The upper housing of a floor-standing dog ball launcher covers the works and carries the bowl. Measured from the floor at the product's middle, the base's rim is 16 mm up, about 240 wide and 256 long, with a 2.5 mm lip set 1.45 inside the outline; its tapping screws, ST2.9 x 9.5, come up through pillars 28 high, 71 aside and 97 forward, and 101 aside and 10 rearward. The muzzle's axis rises forward at 35° through a point 100 forward and 137.5 up; its flange is 95 mm across and its sleeve, with catches, about 66. The bowl's 1.5 mm thick rim lies in a top that falls 12.5° rearward from 189 up; its four upright screws, of the same size, stand 60° and 135° round from the rear, about an axis 27 rearward. A control strip, 17 wide and 62 high, slides up the rear on rails with a 14 mm neck. Wheel units reach 85 aside. Dogs paw it; 50,000 a year.

This is the piece the customer sees, and it has to locate four others, so I mould it in ABS in a polished cavity, with a 2.5 mm wall. The body draws in toward the top, which lets one core fill it from below; two lobes swell the front corners.

At the seam, half the wall is cut away to drop over the base's lip, and a 0.4 mm reveal hides small mismatches. Four bosses end at 28 mm, on the base's pillars.

The top has a ledge 1.5 mm deep for the bowl's rim. Four tabs hang 26 mm below the opening's edge, so the bowl's screws enter from beneath and stay out of sight.

The muzzle hole is about 88 mm wide at the skin and widens outward by 5° a side, so a slide can leave it. The flange sits round it in a seat 1.25 mm deep. At the rear a 14.4 mm slot with a flat land behind takes the strip's rails. The seat round it for the strip's face is 1.25 mm deep and closed at its top, so a second slide has to form it and leave rearward.

The part in CadQuery (millimetres):

```python
"""Shell."""

import math
import cadquery as cq


def sin(degrees):
    return math.sin(math.radians(degrees))


def cos(degrees):
    return math.cos(math.radians(degrees))


def tan(degrees):
    return math.tan(math.radians(degrees))


SIDES = (1, -1)  # the launcher's left (+x) and right
DRAFT, RIB_DRAFT = 1, 0.5
WALL = 2  # of the bowl's tabs
PLAY = 0.2  # a side, between mouldings
PILOT = 2.3
CLEAR = 3.2
BOSS_D = 6.2
BODY_ROWS = [  # z, half width, front, rear, y of the widest place
    (16, 103, -128, 128, -1),
    (80, 100.5, -117, 125.5, 4),
    (145, 93, -96, 116, 10),
    (210, 75.5, -48, 87, 16),
]
BODY_FULLNESS = 2.2  # 2 would be an ellipse
LOBE_AT, LOBE_SIZE, LOBE_TURN = (53.5, -1, 9), (59.5, 114, 67.5), 18.5
LOBE_WEIGHT, LOBE_BLEND = 0.6, 0.11
SKIN_LEVELS = [*range(12, 92, 4), *range(92, 213, 8)]
SKIN_POINTS = 96
TOP_Z, TOP_SLOPE, TOP_EDGE_R = 189, 12.5, 6
TOP = cq.Plane((0, 0, TOP_Z), (1, 0, 0), (0, sin(TOP_SLOPE), cos(TOP_SLOPE)))
SHELL_WALL, LAP = 2.5, 1.25  # wall, and the depth of its half laps
SEAM, REVEAL, LIP_H = 16, 0.4, 2.5
RIM_WALL, LEDGE_DEEP = 3, 1.5
RIM_SEAM, RIM_OPENING = 5, 8  # the bowl's seam and its opening, inside the skin
SHELL_BOSS_Z, SHELL_HOLE = 28, 26
SHELL_BOSSES = [(71, -97), (101, 10)]  # each on a pillar of the base
TAB_TURNS, TAB_W, TAB_DROP, TAB_REACH, TAB_SCREW = (60, 135), 12, 26, 12, 7.5  # tabs that carry the bowl; turns from the rear
LAUNCH = 35
MOUTH_Y, MOUTH_Z = -100, 137.5
BARREL = cq.Plane((0, MOUTH_Y, MOUTH_Z), (1, 0, 0), (0, -cos(LAUNCH), sin(LAUNCH)))  # z out of the mouth
THROAT_Y = 27
FLANGE_R = 47.5
MUZZLE_HOLE_R = 41
REAR_LEAN = 2.1
REAR = cq.Plane((0, BODY_ROWS[0][3], SEAM), (-1, 0, 0), (0, cos(REAR_LEAN), sin(REAR_LEAN)))  # y up, z outward
STRIP_W, STRIP_H, STRIP_NECK = 17, 62, 14
TONGUE_BACK = 3.1


def body_row(z):
    """The egg's sizes at z, on one cubic through the rows."""
    weights = [math.prod((z - b[0]) / (a[0] - b[0]) for b in BODY_ROWS if b is not a) for a in BODY_ROWS]
    return [sum(w * row[k] for w, row in zip(weights, BODY_ROWS)) for k in range(1, 5)]


def beyond_skin(x, y, z):
    """Zero on the skin and negative inside it."""
    half, front, rear, widest = body_row(z)
    reach = widest - front if y < widest else rear - widest
    egg = (abs(x / half) ** BODY_FULLNESS + abs((y - widest) / reach) ** BODY_FULLNESS) ** (1 / BODY_FULLNESS) - 1
    dx, dy, dz = abs(x) - LOBE_AT[0], y - LOBE_AT[1], z - LOBE_AT[2]
    spot = dx * cos(LOBE_TURN) + dy * sin(LOBE_TURN), dy * cos(LOBE_TURN) - dx * sin(LOBE_TURN), dz
    lobe = LOBE_WEIGHT * (math.hypot(*(p / size for p, size in zip(spot, LOBE_SIZE))) - 1)
    return min(egg, lobe) - max(LOBE_BLEND - abs(egg - lobe), 0) ** 3 / (6 * LOBE_BLEND**2)


def under_skin(inset, z, turn, slope=0):
    """The point that lies inset under the skin, turn degrees round from the rear, in the plane through z that falls rearward by slope."""
    r, step = 80, 0.01
    for _ in range(14):
        x, y, up = r * sin(turn), THROAT_Y + r * cos(turn), z - (THROAT_Y + r * cos(turn)) * tan(slope)
        here = beyond_skin(x, y, up)
        rise = math.hypot(*(beyond_skin(*near) - here for near in ((x + step, y, up), (x, y + step, up), (x, y, up + step)))) / step
        r -= here / rise + inset
    return cq.Vector(x, y, up)


def outline(inset, z, slope=0, count=SKIN_POINTS):
    """Points all round the skin; they stand closer together at the front."""
    turns = [360 * k / count for k in range(count // 2 + 1)]
    half = [under_skin(inset, z, turn + 14 * sin(turn), slope) for turn in turns]
    return half + [cq.Vector(-p.x, p.y, p.z) for p in half[-2:0:-1]]


def lofted(sections):
    """A smooth solid through closed splines."""
    wires = [
        cq.Wire.assembleEdges([cq.Edge.makeSpline(points, periodic=True, parameters=list(range(len(points) + 1)))])
        for points in sections
    ]
    return cq.Workplane(obj=cq.Solid.makeLoft(wires))


def skin(inset):
    return lofted([outline(inset, z) for z in SKIN_LEVELS])


def rim_plug(inset, below, above):
    """An upright body on the top's outline, between two heights over the top."""
    points = outline(inset, TOP_Z, TOP_SLOPE, 32)
    return lofted([[p + cq.Vector(0, 0, up) for p in points] for up in (-below, above)])


def peg(at, way, d, long, draft=0.0):
    """A round boss or pin that starts at a point with the diameter d and widens along its way by the draft."""
    if draft:
        return cq.Solid.makeCone(d / 2, d / 2 + long * tan(draft), long, at, way)
    return cq.Solid.makeCylinder(d / 2, long, at, way)


def pilot(at, way, deep, d=PILOT):
    """The drafted hole in which a tapping screw forms its thread."""
    return peg(at, way, d + 0.1, deep, -RIB_DRAFT)


def slab(plane, at, wide, high, long, draft):
    """A rectangular body that stands at a plane's local point and narrows by the draft."""
    less = 2 * long * tan(draft)
    return (
        cq.Workplane(cq.Plane(plane.toWorldCoords(at), plane.xDir, plane.zDir))
        .rect(wide, high)
        .workplane(offset=long)
        .rect(wide - less, high - less)
        .loft()
    )


def space_over(plane, offset):
    """A block that fills all the room over a plane."""
    return cq.Workplane(plane).workplane(offset=offset).rect(400, 400).extrude(300)


def both(places):
    """Places on the left, then their mirror images."""
    return [(side * x, y) for side in SIDES for x, y in places]


def in_barrel(behind):
    return BARREL.toWorldCoords((0, 0, -behind))


def arch(offset, wide, high, deep):
    """A round-topped slot in the rear that runs from below the seam up to high, and deep outward from the offset."""
    return (
        cq.Workplane(REAR)
        .workplane(offset=offset)
        .center(0, (high - wide) / 2)
        .slot2D(high + wide, wide, 90)
        .extrude(deep)
    )


def bowl_tabs():
    """A plane on top of each tab's foot, under the opening's edge, with x pointing inward."""
    planes = []
    for turn in (side * turn for side in SIDES for turn in TAB_TURNS):
        before, edge, after = (under_skin(RIM_OPENING, TOP_Z, turn + more, TOP_SLOPE) for more in (-2, 0, 2))
        planes.append(cq.Plane(edge - cq.Vector(0, 0, TAB_DROP), (after.y - before.y, before.x - after.x, 0), (0, 0, 1)))
    return planes


def tab_finger(plane):
    """The room over a tab's foot."""
    return slab(plane, (TAB_REACH / 2, 0, 0), TAB_REACH, TAB_W + 2 * WALL * tan(DRAFT), TAB_DROP + 5, -DRAFT)


def strip_slot():
    return arch(-6, STRIP_NECK + 2 * PLAY, STRIP_H - 1.5 + PLAY, 8)


room = skin(SHELL_WALL).cut(space_over(TOP, -RIM_WALL))
for at in [(x, y, SHELL_BOSS_Z) for x, y in both(SHELL_BOSSES)]:  # bosses, hollow up to the wall
    room = room.cut(peg(at, (0, 0, 1), BOSS_D, 90, RIB_DRAFT).cut(pilot(at, (0, 0, 1), SHELL_HOLE)))
room = room.cut(slab(REAR, (0, 50, -TONGUE_BACK), 24, 130, 3, -15))  # flat land for the strip's rails

lap_skin = skin(LAP)
rebate = lap_skin.cut(space_over(cq.Plane.XY(), SEAM + LIP_H))
flange_seat = cq.Workplane(obj=peg(in_barrel(-20), -BARREL.zDir, 2 * (FLANGE_R + PLAY), 55)).cut(lap_skin)

tab_planes = bowl_tabs()
tabs = cq.Workplane()
for plane in tab_planes:
    foot = slab(
        plane,
        ((TAB_REACH - WALL) / 2, 0, -WALL),
        TAB_REACH + WALL - 2 * WALL * tan(DRAFT),
        TAB_W,
        TAB_DROP + 5,
        -DRAFT,
    )
    tabs = tabs.add(foot.cut(space_over(TOP, -RIM_WALL + 0.5)))

shell = (
    skin(0)
    .cut(space_over(TOP, 0))
    .faces(">Z")
    .edges()
    .fillet(TOP_EDGE_R)
    .intersect(space_over(cq.Plane.XY(), SEAM + REVEAL))
    .cut(flange_seat)
    .cut(rebate)
    .cut(room)
    .cut(peg(in_barrel(35), BARREL.zDir, 2 * MUZZLE_HOLE_R, 50, 5))
    .cut(rim_plug(RIM_SEAM, LEDGE_DEEP, 1))  # ledge for the bowl
    .cut(rim_plug(RIM_OPENING, 2 * RIM_WALL, 1))
)
for tab in tabs.vals():
    shell = shell.union(cq.Workplane(obj=tab))
for plane in tab_planes:
    shell = shell.cut(tab_finger(plane))
    shell = shell.cut(peg(plane.toWorldCoords((TAB_SCREW, 0, 1)), (0, 0, -1), CLEAR, 2 * WALL))
shell = shell.cut(strip_slot())
shell = shell.cut(arch(-LAP, STRIP_W + 2 * PLAY, STRIP_H + PLAY, 3))  # seat for the strip's face

result = shell
```
